- Motor end of a robot's leg drive: holds the stator and rotor, and cools the electronics.
- Datum: the drive's mounting face; depth counts backward.
- Front housing: 204 mm flange, eight M5 screws on 194 mm. Its spigot, 181.09 mm across, reaches from depth 2 to 5. Two opposite M2 screws on the same circle, midway between M5 screws, tie it to this part.
- Stator: 181 mm outside, bonded, depth 32 to 44. The air gap to the rotor is 0.5 mm; peak torque 24 N m.
- Rotor's rear ball bearing 15 x 24 x 5, free to slide against a 1 mm wave spring, from depth 45.5.
- Encoder disc, 30 mm across, turns just inside the back.
- Driver board, 140 mm across, lies on a thermal pad at depth 55.5. Six M3 screws: radius 39 at ±48°, radius 57 at ±72° and ±144°. Its soldered pins need room.
- Four motor leads go back from a 163 mm circle.
- At the knee two cables pass the flange side by side, one of 8 mm and one of 5 mm; at the hip only one of 8 mm.
- 40 a year.

The air gap is only 0.5 mm, so stator and bearing must share an axis. I turn the housing from 7075-T6 as a can that is open to the front. One plain 181 mm bore takes both the front housing's spigot and the stator, which rests on a ledge at the bottom. The spigot is 0.09 mm too large; warming the can by 0.09 / (181 x 0.0000235) = 21 K just frees it.

The can's wall is 1.5 mm thick. It has only the motor's 24 N m to hold, and it leads the stator's heat out.

The rear bearing has 0.02 mm of play and a seat 6 mm deep, for ring and spring. A recess of 33 mm behind it clears the encoder disc.

The back is flat for the board's pad. Inside it is milled down to a 1.5 mm skin, which leaves a hub for the bearing and six 7 mm posts with M3 threads. Openings in the skin let the leads through and clear the soldered pins.

The part in CadQuery (millimetres):

```python
"""Large rear housing. Holds the stator and the rear rotor bearing, and cools the driver board on its flat back. The ankle drive's is the knee's outer journal too. z = 0 is the drive's mounting face, and depth counts toward -z."""

import math
import cadquery as cq

CLEAR = {2: 2.4, 2.5: 2.9, 3: 3.4, 4: 4.5, 5: 5.5, 6: 6.6, 8: 9}
LEAD_IN = 0.4
FLOAT, WAVE_SPRING = 0.02, (1, 1.4, 0.2)  # the play of the rotor's rear bearing, which slides; its wave spring fitted, free and thick

CARRIER_PLATE = 3
BACK_WALL = 1.5
BACK_POST = (7, 6)
BACK_CUTTER = 10.5
LEAD_HOLE = 6.5
LEAD_TURN = 18
TIE_SCREW = (2, 4)
DISC_ROOM = (33, 3)

# the driver board
board_posts = [(39, 48), (57, 72), (57, 144), (57, 216), (57, 288), (39, 312)]
leads, phases, sensor = (130, 4.4, 4.5, 9), (252, 180, 108), 54
reliefs = [(22, 40, -24, 24), (34, 46, -43, -27)]

# the drive
body, wall, flange, bolts = 184, 1.5, 204, (194, 5, 8)
roller, rows, stator, ball = (90, 106, 8), (12, 5), 151, (15, 24, 5)
CABLE_PAIR = 5  # two cables pass a large drive's flange, so far to either side

cavity = body - 2 * wall
yoke = cavity - (cavity - stator) / 5
coils = round((yoke + stator) / 2)
z_rim, z_flange, z_roller = -2, -5, -5.5
z_gear = z_roller - roller[2]
z_end = z_gear - CARRIER_PLATE - sum(rows) - 8
z_stack, z_wall, z_back = z_end - 2.5, z_end - 4, z_end - 13 - WAVE_SPRING[0]


def at_angle(radius, angle):
    return radius * math.cos(math.radians(angle)), radius * math.sin(math.radians(angle))


def polar(d, count, start=None):
    """Evenly spaced places on a circle, half a step off the X axis unless a start is given."""
    return [at_angle(d / 2, (180 / count if start is None else start) + 360 * k / count) for k in range(count)]


def oblong(x0, x1, y0, y1, r):
    return (
        cq.Sketch()
        .push([((x0 + x1) / 2, (y0 + y1) / 2)])
        .rect(x1 - x0, y1 - y0)
        .reset()
        .vertices()
        .fillet(r)
    )


def chamfered(profile):
    """The (radius, z) corners of a profile of (diameter, z) or (diameter, z, chamfer)."""
    points, out = [cq.Vector(p[0] / 2, p[1], 0) for p in profile], []
    for k, p in enumerate(points):
        beside = (points[k - 1], points[(k + 1) % len(points)])
        out += [p + (q - p).normalized() * profile[k][2] for q in beside] if len(profile[k]) > 2 else [p]
    return [(p.x, p.y) for p in out]


def lead_spots(d, turn=0):
    """The three phase leads and the thermistor's, on the board or on another circle."""
    return [at_angle(d / 2, angle + turn) for angle in (*phases, sensor)]


c, bearing, width, (recess, deep), ledge = LEAD_IN, ball[1] + FLOAT, ball[2] + WAVE_SPRING[0], DISC_ROOM, cavity - 2
rear_housing_profile = [
    (cavity, z_rim, 0.3), (flange, z_rim), (flange, z_flange),
    (body, z_flange), (body, z_back, c),
    (recess, z_back), (recess, z_back + deep),
    (bearing - 3, z_back + deep), (bearing - 3, z_wall - width),
    (bearing, z_wall - width), (bearing, z_wall, c),
    (ledge, z_wall), (ledge, z_stack), (cavity, z_stack),
]

(post, high), boss = BACK_POST, DISC_ROOM[0] + 3
posts = [at_angle(*spot) for spot in board_posts]
back = cq.Plane(origin=(0, 0, z_back), xDir=(1, 0, 0), normal=(0, 0, -1))
inside = cavity - 2.6

housing = (
    cq.Workplane("XZ")
    .polyline(chamfered(rear_housing_profile))
    .close()
    .revolve(360, (0, 0), (0, 1))
)

# the room inside the back, round the bearing's boss and the board's posts
room = (
    cq.Workplane("XY", origin=(0, 0, z_back + high))
    .circle(inside / 2)
    .circle(boss / 2)
    .extrude(z_wall - z_back - high)
)
floor = (
    cq.Workplane(back)
    .workplane(offset=-BACK_WALL)
    .circle((inside - 0.6) / 2)
    .circle((boss + 0.6) / 2)
    .pushPoints(posts)
    .circle(post / 2)
    .extrude(BACK_WALL - high)
)
housing = housing.cut(room).cut(floor)

# the flange's mounting holes
rim = cq.Workplane("XY", origin=(0, 0, z_flange))
housing = housing.cut(
    rim.pushPoints(polar(bolts[0], bolts[2])).circle(CLEAR[bolts[1]] / 2).extrude(z_rim - z_flange)
)
# Two screws between the mounting holes clock both housings and keep them together.
housing = housing.cut(
    rim.pushPoints(polar(bolts[0], 2, 360 / bolts[2])).circle(TIE_SCREW[0] / 2).extrude(z_rim - z_flange)
)

housing = housing.cut(cq.Workplane(back).pushPoints(posts).circle(3 / 2).extrude(-high))

# Room under a driver board for its soldered pins and the motor's leads.
housing = housing.cut(
    cq.Workplane(back).pushPoints(lead_spots(leads[0])).circle(leads[3] / 2).extrude(-high)
)
for relief in reliefs:
    housing = housing.cut(
        cq.Workplane(back).placeSketch(oblong(*relief, BACK_CUTTER / 2)).extrude(-high)
    )

housing = housing.cut(
    cq.Workplane(back).pushPoints(lead_spots(coils, LEAD_TURN)).circle(LEAD_HOLE / 2).extrude(-high)
)

cable_notch = oblong(body / 2 + 0.5, flange / 2 + 6, -CABLE_PAIR - 5, CABLE_PAIR + 5, 5.2)
housing = housing.cut(
    cq.Workplane("XY", origin=(0, 0, z_flange)).placeSketch(cable_notch).extrude(z_rim - z_flange)
)

result = housing
```
